A drone's flight camera needs a small hood over its lens, to take knocks from above. It must go in while the camera's cage is being closed from the side, without screws.

The cage has two metal cheeks with inner faces 10.5 mm from the centre plane. Each has two blind holes, 2.1 mm across and 2.3 mm deep, 8.5 mm apart on a line that rises 21 degrees aft. Take the front hole as datum, u aft along that line and n square to it, upward.

The camera pivots at u = 0.5, n = -12.7, and tilts from level to 45 degrees up. Its lens barrel is 14 mm across with a 0.8 mm bevel, and ends 14 mm from the pivot. The hood must never touch it, nor the 20 mm wide camera body behind it, which reaches up to n = -2.4. No steady load acts, only blows in falls from about 1 m. 2,000 a year.

Since the cheeks close on it from both sides, the hood can simply be trapped. Two pegs on each flank, 2 mm across and 2 mm long, enter the holes. The body is 20.9 mm wide, 0.05 mm clear of each cheek.

TPU suits it: it gives under a blow and springs back. It is injection moulded, with the parting line through the pegs.

The lens sets the underside. The bevelled front edge swings on a radius of √(14² + 6.2²) = 15.3 mm, and at full tilt it stands straight above the pivot. An arch along the underside rises to n = 3.2, which is 15.9 mm above the pivot, so a roof there would clear it by only 0.6 mm. The roof starts further aft, at u = 2, and clears the barrel by 1.1 mm. The arch narrows upward with the round barrel, which leaves more material at the shoulders. The mould's core fills it.

On top the hood peaks at n = 6.5, at the roof's front edge, and a V-shaped notch opens toward the rear. Its tip lies at u = 5, which leaves a bridge 3 mm long between the two flanks.

The camera's picture sets the roof's front edge. A roof that ran forward over the front pegs, level with the ends of the flanks, would stand in the picture at full tilt: its front edge would be 2.7 mm ahead of the lens's end and only 4.6 mm above its axis. So the middle 15 mm of the roof is cut back to u = 2, where its top edge is 2.9 mm ahead of the lens's end and 9.2 mm above the axis. Even from the top of the lens's 10 mm glass, 5 mm above the axis, the view is free up to arctan(4.2 / 2.9) = 55 degrees. The cut also gives the roof 1.1 mm instead of 0.6 mm to yield under a blow before it meets the barrel. At full tilt the barrel's upper edge lies open ahead of the roof, but 3.9 mm below its top, so a flat surface from above still meets the hood first.

CAD program (build123d, mm):

```python
"""Nose brow."""

from build123d import *

CHEEK_IN = 10.5
PEG_PITCH = 8.5
PEG_D = 2
PEG_L = 2
BROW_SKIN = [(-2.4, 10.45, -1.3), (13, 10.45, -1.3), (-2.4, 10.45, 1.5), (13, 10.45, 1.5), (-2.2, 10.1, 2.5), (12.8, 10.1, 2.5), (-2.1, 4, 4.4), (0.8, 1, 6.6), (2.6, 1, 6.4)]
BROW_ARCH = [(u, y, n) for u in (-9, 15) for y, n in ((7.7, -2), (7.4, 1.7), (3.5, 3.2))]
BROW_NOTCH = [(5.6, 0.3, -2), (4.4, 0.3, 10), (14, 8.7, -2), (14, 9.7, 10)]
BROW_VIEW = [(-9, 7.4, -2), (1.9, 7.4, -2), (-9, 7.6, 10), (2.1, 7.6, 10)]  # keeps the roof out of the camera's picture at full tilt


def pairs(points):
    """Each point and its mirror image across the centre plane."""
    return [(p[0], side * p[1], *p[2:]) for p in points for side in (-1, 1)]


def left(y):
    """The upright plane y to the left of the centre plane; it faces outward."""
    return Plane.XZ.offset(y)


def discs(centres, d, plane=Plane.XY):
    with BuildSketch(plane) as sketch:
        with Locations(*centres):
            Circle(d / 2)
    return sketch.sketch


def faceted(points):
    """The symmetric faceted body that spans (x, half width, z) corners."""
    with BuildPart() as part:
        ConvexPolyhedron(pairs(points))
    return part.part


with BuildPart() as part:
    add(faceted(BROW_SKIN))
    add([faceted(BROW_ARCH), faceted(BROW_NOTCH), faceted(BROW_VIEW)], mode=Mode.SUBTRACT)
    for side in (-1, 1):
        extrude(discs([(0, 0), (PEG_PITCH, 0)], PEG_D, left(side * (CHEEK_IN - 1))), side * (PEG_L + 1))

result = part.part
```
